The lid closes a small battery pack for good and guides it into a drone's frame. Datum: middle of the pack in plan, z = 0 on the case's rim; front -y; mm.

The PP case is 47.4 x 18.8 inside and 48.8 x 20.2 outside. In its front wall, at x = 20.5, a notch 3.8 wide goes down to z = -3.85; two 1.5 leads lie side by side at its bottom and must not slip. At each end a spring latch, 8 wide, stands with its inner face at x = ±25.8; it shouldn't be pressed in by more than about 0.5 here.

Above, the frame has a U-shaped post at each end, open outward, which comes down to z = 0.7. Its inner back face is at x = ±20.8 and its sides are 12.3 apart.

Thrown upward in a crash, the cell presses on the lid with 8 N. One per drone, 100,000 a year.

I mould the lid in PP, like the case, so that the two can be welded by ultrasound. The weld runs round some 130 mm of rim, so 8 N is only 0.06 N per millimetre. If plate and rim met flat, nothing would start the melt, and PP won't weld reliably that way. So the plate's underside has a pointed ridge, 0.4 high and 0.45 wide at its root, along the middle of the rim; it stops 0.2 short of the notch on both sides. The lid starts 0.4 high on this ridge, with half the depth of its lip in the case, and the welder must be set to sink it by the whole 0.4. If all the melt stayed on the rim, 0.7 wide, it would hold the lid 0.14 too high; pressed down, the surplus leaves as a small bead.

The plate is 0.7 thick, which puts its top exactly at the posts' ends, where it stops the pack. A lip 0.8 deep drops into the case with 0.02 to each side and centres the lid for welding.

At both ends the plate runs out to x = ±25.3 over a width of 9. These tongues stop the latches after about 0.5.

A pilot 3 high stands inside each post with 0.1 of play. Its upper 2.2 slopes inward on three sides, so a pack pushed up a little askew finds its place.

A downward tongue, 3 wide, enters the notch as far as z = -2.65 and leaves 1.2 for the leads. They are 1.5 thick themselves, so a tongue that ended at z = -2.35 would only touch them and they could slip. The further 0.3 squeezes them, and does so as the weld sinks.

CAD program (build123d, mm):

```python
"""Battery lid. Its lip locates it in the holder, a ridge starts the weld, and a tongue grips the leads. Here z = 0 is 9.9 above the holder's rim."""

from math import radians, tan
from build123d import *

PP_WALL = 0.7
DRAFT = 0.6
LEAD_IN = 0.3
PLAY = 0.2
SEAM = 3.2
CELL_L = 46
CELL_W = 18
CELL_T = 7
CELL_PLAY, CELL_END_PLAY, CELL_SWELL = 0.4, 0.7, 1.4  # room to each side, at each end and above
HOLDER_BOTTOM = -19
CELL_Z = HOLDER_BOTTOM + PP_WALL
HOLDER_TOP = CELL_Z + CELL_T + CELL_SWELL
LID_TOP, LID_LIP = HOLDER_TOP + PP_WALL, 0.8
LEADS_X, LEADS_Z = 20.5, -13  # where the leads leave the pack's front wall
LATCH_X = 27.2
LATCH_W = 9
LATCH_T = 1.3
LATCH_STOP = 0.6
RAIL_Y = 6.5
RAIL_T = 1
SEAT_X = 20.9
PILOT_H = 3
PILOT_RAMP = 2.2
BATTERY_WIRE = 1.5
LEADS_GRIP = 0.3  # the tongue squeezes the leads by this
RIDGE_W, RIDGE_TIP_W, RIDGE_H = 0.45, 0.05, 0.4  # along the middle of the rim; it melts away in the weld
SLOPE = tan(radians(DRAFT))


def outline(corners, radius=0):
    with BuildSketch() as sketch:
        Polygon(*corners, align=None)
        if radius:
            fillet(sketch.vertices(), radius)
    return sketch.sketch


def oblong(x0, x1, y0, y1, radius=0):
    return outline(((x0, y0), (x1, y0), (x1, y1), (x0, y1)), radius)


def tapered(sketch, z0, z1, draft=DRAFT):
    """The sketch, laid at z0 and drawn to z1, narrowing by the draft."""
    (face,) = sketch.faces()
    if face.normal_at().Z * (z1 - z0) < 0:
        face = -face
    return Solid.extrude_taper(face.moved(Pos(0, 0, z0)), (0, 0, z1 - z0), draft)


def at_both_ends(shape):
    return [shape, shape.rotate(Axis.Z, 180)]


def bay_plan(grown=0):
    x, y = CELL_L / 2 + CELL_END_PLAY + grown, CELL_W / 2 + CELL_PLAY + grown
    return oblong(-x, x, -y, y, max(LEAD_IN + grown, 0))


def leads_notch(bottom, play=0, draft=DRAFT):
    half, wall = BATTERY_WIRE + play, -CELL_W / 2 - CELL_PLAY
    return tapered(oblong(LEADS_X - half, LEADS_X + half, wall - PP_WALL - play, wall + PLAY + play), HOLDER_TOP, bottom, draft)


slack = PLAY / 2 - (SEAM - LID_TOP) * SLOPE
face, half = SEAT_X + slack, RAIL_Y - RAIL_T / 2 - slack
with BuildPart() as guide:
    foot, shoulder = oblong(face, face + RAIL_T, -half, half), LID_TOP + PILOT_H - PILOT_RAMP
    extrude(Plane.XY.offset(LID_TOP) * foot, shoulder - LID_TOP)
    loft([Plane.XY.offset(shoulder) * foot, Plane.XY.offset(LID_TOP + PILOT_H) * oblong(face + RAIL_T / 2, face + RAIL_T - 0.03, PILOT_RAMP - half, half - PILOT_RAMP)])
with BuildPart() as ridge:
    for way, mode in ((1, Mode.ADD), (-1, Mode.SUBTRACT)):
        loft([Plane.XY.offset(z) * bay_plan((PP_WALL + way * width) / 2) for z, width in ((HOLDER_TOP, RIDGE_W), (HOLDER_TOP - RIDGE_H, RIDGE_TIP_W))], mode=mode)
    add(leads_notch(HOLDER_TOP - 2 * RIDGE_H, 3 * PLAY), mode=Mode.SUBTRACT)
with BuildPart() as lid:
    with BuildSketch(Plane.XY.offset(HOLDER_TOP)):
        add(bay_plan(PP_WALL))
        Rectangle(2 * (LATCH_X - LATCH_T - LATCH_STOP), LATCH_W)
    extrude(amount=PP_WALL)
    with BuildSketch(Plane.XY.offset(HOLDER_TOP)):
        add(bay_plan(-0.02))
        add(bay_plan(-PP_WALL), mode=Mode.SUBTRACT)
    extrude(amount=-LID_LIP)
    add([leads_notch(LEADS_Z + BATTERY_WIRE / 2 - LEADS_GRIP), ridge.part, *at_both_ends(guide.part)])

result = lid.part
```
